A 200 W servo motor drives a hollow reducer through a toothed belt inside a robot's elbow. Design what holds the motor and lets a fitter tension the belt.

Datum is the reducer's axis, y across and z up. The motor's axis belongs 56.5 mm below it, with at least 1.5 mm of adjustment each way. The motor has a flange 60 mm square and 8 mm thick, a 50 mm pilot 3 mm high, and four M4 × 12 screws on a 70 mm circle, put in from the motor's side. The housing offers four flat seats with M5 threads at y ±42, z −32 and −48.

A cable sleeve 27 mm across turns on the reducer's axis and ends 3 mm past the seats, on the motor's side. A cable bracket is to be screwed on at y ±7, z 25. The housing leaves 60 mm to each side at the seats, and 45 mm at the motor's lower edge. Peak belt pull is about 130 N. It is dry inside, and 600 are needed yearly.

All interfaces lie in parallel planes, so a flat plate does the job: 4 mm S235, laser-cut, tapped in a jig and zinc-plated. With a belt pull of 130 N, the thickness comes from the threads. The M4 × 12 screws pass 8 mm of flange and fill exactly 4 mm of plate, without standing out toward the belt.

The motor's pilot sits in a 50.3 mm hole. Four upright slots, 5.5 mm wide and 9.5 mm long, let the whole plate slide 2.25 mm each way on its M5 screws, and that sets the belt.

The cable sleeve stays on its axis while the plate slides, so its hole is 33 mm: 3 mm all round, of which 0.75 mm is left at the end of the travel.

The outline follows the work. It is 60 mm wide at the motor, 98 mm at the slots, and narrows to a 50 mm tongue that carries two M4 threads for the bracket. Corners are rounded by 4 mm.

CAD program (CadQuery, mm):

```python
"""J4 motor plate. The origin lies 160 mm below the reducer's axis, in the plane of the seats; x runs across and y up (the brief's y and z), and z toward the motor."""

import math
import cadquery as cq

ELBOW_OFFSET = 160
CLEAR = {3: 3.4, 4: 4.5, 5: 5.5, 6: 6.6, 8: 9, 10: 11, 14: 15.5}


def grid(us, vs):
    return [(u, v) for u in us for v in vs]


SERVO_60_PILOT, SERVO_60_CIRCLE, SERVO_60_SCREW = 50, 70, 4


def belt_centres(teeth, small, large):
    """The distance between two pulleys of a 3 mm belt."""
    free = 3 * (teeth - (small + large) / 2)
    return (free + math.sqrt(free ** 2 - 2 * (3 * (large - small) / math.pi) ** 2)) / 4


J4_BELT = (78, 32, 48)  # teeth, driver, driven
J4_CENTRES = belt_centres(*J4_BELT)
BRACKET_HOLE, BRACKET_PITCH = 16, 7  # from the web, and to each side
J4_AXIS = (0, ELBOW_OFFSET)  # y, z
J4_PLATE_SCREWS = grid((-42, 42), (112, 128))
J4_SLEEVE_D = 27
J4_PLATE = 4
J4_MOTOR = (0, ELBOW_OFFSET - J4_CENTRES)
ELBOW_BRACKET_Z = ELBOW_OFFSET + 9
ELBOW_BRACKET_SCREWS = grid((-BRACKET_PITCH, BRACKET_PITCH), (ELBOW_BRACKET_Z + BRACKET_HOLE,))

side = [(30, 73), (30, 96), (49, 102), (49, 138), (25, 156), (25, 194)]

blank = (
    cq.Workplane("XY")
    .polyline(side + [(-y, z) for y, z in side[::-1]])
    .close()
    .extrude(J4_PLATE)
    .edges("|Z")
    .fillet(4)
)

result = (
    blank.faces(">Z")
    .workplane(origin=(0, 0, 0))
    .pushPoints([J4_MOTOR])
    .hole(SERVO_60_PILOT + 0.3)
    .pushPoints([J4_AXIS])
    .hole(J4_SLEEVE_D + 6)
    .pushPoints(J4_PLATE_SCREWS)
    .slot2D(9.5, CLEAR[5], 90)
    .cutThruAll()
    # motor and bracket screws
    .pushPoints(ELBOW_BRACKET_SCREWS)
    .hole(SERVO_60_SCREW)
    .center(*J4_MOTOR)
    .polarArray(SERVO_60_CIRCLE / 2, 45, 360, 4)
    .hole(SERVO_60_SCREW)
)
```
